An 8 mm steel rod slides and turns through the 12 mm MDF side of a tabletop football game. The hole is 15 mm. This part sits at the hole's inner face, guides the rod with 0.3 to 0.5 mm of play and ends its stroke: a rubber ring, 16 mm in diameter on the rod, runs against it, with 90 N at worst. A pull on a figure presses the rod sideways with up to 83 N, a sideways pull on the drawn-out handle with an estimated 350 N. From the outer face another bush fills the hole to 5.8 mm deep, and its two springs reach on to 11.5 mm inside an 11 mm circle; they must stay free to bend. It has to stay in the board when the rod drags on it. Make 400,000 a year, for dry rooms.

Polypropylene runs on plated steel without grease and moulds quickly, which matters at 400,000 a year.

The stroke's end load goes straight into the board through an 18 mm flange, which bears on 78 mm² round the hole: 90 / 78 = 1.2 MPa. A 14 mm collar with a flat face stands 3 mm off the panel to meet the rubber ring.

Collar and flange carry the 8.4 mm bore, so the play is 0.4 mm. Less its lead-in, the bore is 2.6 mm long, and 350 N on 8 × 2.6 mm gives 17 MPa, to be tested.

Behind the flange a thin sleeve, 5.8 mm long, enters the hole and stops 0.4 mm short of the other bush. It is hollowed to 12.6 mm so that the springs can move. A barbed ring of 15.7 mm on the sleeve bites 0.35 mm a side into the board and resists being drawn out.

CAD program (CadQuery, mm):

```python
"""Inner bush. Its collar bears the rod, and with its flat face stops the bumper."""

from math import radians, tan
import cadquery as cq

FLANGE_D, FLANGE_T, COLLAR_D, COLLAR_H, CROWN = 18, 1.5, 14, 3, 0.3
BUSH_HOLE, SLEEVE_L = 15, 5.8  # each bush is pressed into its side of the panel
BUSH_GRIP, BITE_D, BITE_L = 0.1, 15.7, 2  # a barbed ring on the sleeve bites into the board
BUSH_BORE, SOCKET_D, LEAD_IN = 8.4, 12.6, 0.4
SEAT_DRAFT = 0.5


def bush_socket():
    return cq.Workplane(obj=cq.Solid.makeCone(
        SOCKET_D / 2 + SLEEVE_L * tan(radians(SEAT_DRAFT)), SOCKET_D / 2, SLEEVE_L,
        pnt=cq.Vector(0, 0, -SLEEVE_L)))


flange = (
    cq.Workplane("XZ")
    .polyline([(0, 0), (FLANGE_D / 2, 0), (FLANGE_D / 2, FLANGE_T), (COLLAR_D / 2, FLANGE_T + CROWN),
               (COLLAR_D / 2 - CROWN, COLLAR_H), (0, COLLAR_H)])
    .close()
    .revolve(360, (0, 0), (0, 1))
    .edges(cq.selectors.RadiusNthSelector(-1)).edges(">Z").fillet(0.6)
)

sleeve = (
    cq.Workplane("XY")
    .circle((BUSH_HOLE + BUSH_GRIP) / 2)
    .extrude(-SLEEVE_L)
    .faces("<Z").edges().chamfer(LEAD_IN)
)

barb = cq.Workplane(obj=cq.Solid.makeCone(
    BUSH_HOLE / 2, BITE_D / 2, BITE_L, pnt=cq.Vector(0, 0, -2 * BITE_L)))

bush = (
    flange.union(sleeve).union(barb)
    .cut(bush_socket())
    .faces(">Z").workplane(origin=(0, 0, COLLAR_H)).hole(BUSH_BORE)
    .faces(">Z").edges(cq.selectors.RadiusNthSelector(0)).chamfer(LEAD_IN)
)

result = bush
```
